A drawbar pulls a light rail trolley through a ball joint, and this arm holds the joint out to the side of the trolley's tow bar. Datum: the tow bar's side face; distances run square to it.

- Tow bar: aluminium tube, 25 mm square. The arm is fixed permanently to its side.
- Ball centre: 108.5 mm from the face. The ball's flat end is 7 mm nearer and bears on this arm.
- An M10 screw holds the ball and reaches 21 mm into the arm.
- The ring around the ball is 28 mm across and 10.5 mm thick, and must tilt 11° each way.
- Load: 500 N, square to the arm, at the ball's centre.
- Rain and ballast dust. 20 a year.

This is a short cantilever, so its root sets the diameter. The pull makes 500 N × 108.5 mm = 54 Nm. A solid 22 mm bar has 1,045 mm³, which gives 52 MPa; 6061 next to a weld yields near 110. On the 25 mm face that diameter still leaves 1.5 mm at each side for the weld bead.

The bar is turned to 101.5 mm long, so its end meets the flat of the ball. There the full diameter would be in the way: the tilting ring would touch it at about 9°. The last 5 mm are therefore turned down to 14 mm, with a short cone behind, and the ring swings 13° before it meets this arm.

An M10 thread runs 24 mm deep from that end, 3 mm more than the screw needs. The neck around it carries only 500 N × 12 mm = 6 Nm, about 30 MPa. One lathe setup makes the neck and thread together, in line.

The model, in FreeCAD:

```python
"""Tow crank."""

import FreeCAD as App
import Part
from FreeCAD import Vector

TOW_Y = -217
TOW_BALL_Y = -96
TOW_BAR = 25
CRANK_D = 22
CRANK_THREAD = (10, 24)
DOWN = Vector(0, 0, -1)
PITCH = {3: 0.5, 4: 0.7, 5: 0.8, 6: 1, 8: 1.25, 10: 1.5, 12: 1.75, 16: 2}


def turned(*points):
    """Revolves an outline in (radius, height) about the Z axis."""
    corners = [Vector(x, 0, z) for x, z in points]
    face = Part.Face(Part.makePolygon(corners + corners[:1]))
    return face.revolve(Vector(0, 0, 0), Vector(0, 0, 1), 360)


def tapped(shape, point, way, d, deep):
    """Blind thread, drilled three pitches deeper."""
    thread = Part.makeCylinder(d / 2, deep, point, way)
    drill = Part.makeCylinder((d - PITCH[d]) / 2, deep + 3 * PITCH[d], point, way)
    return shape.cut(thread).cut(drill)


CRANK_LONG = TOW_BALL_Y - 7 - TOW_Y - TOW_BAR / 2

r = CRANK_D / 2
crank = turned((0, 0), (r - 1, 0), (r, 1), (r, CRANK_LONG - 9), (7, CRANK_LONG - 5), (7, CRANK_LONG), (0, CRANK_LONG))
crank = tapped(crank, Vector(0, 0, CRANK_LONG), DOWN, *CRANK_THREAD)

result = crank
Part.show(result)
```
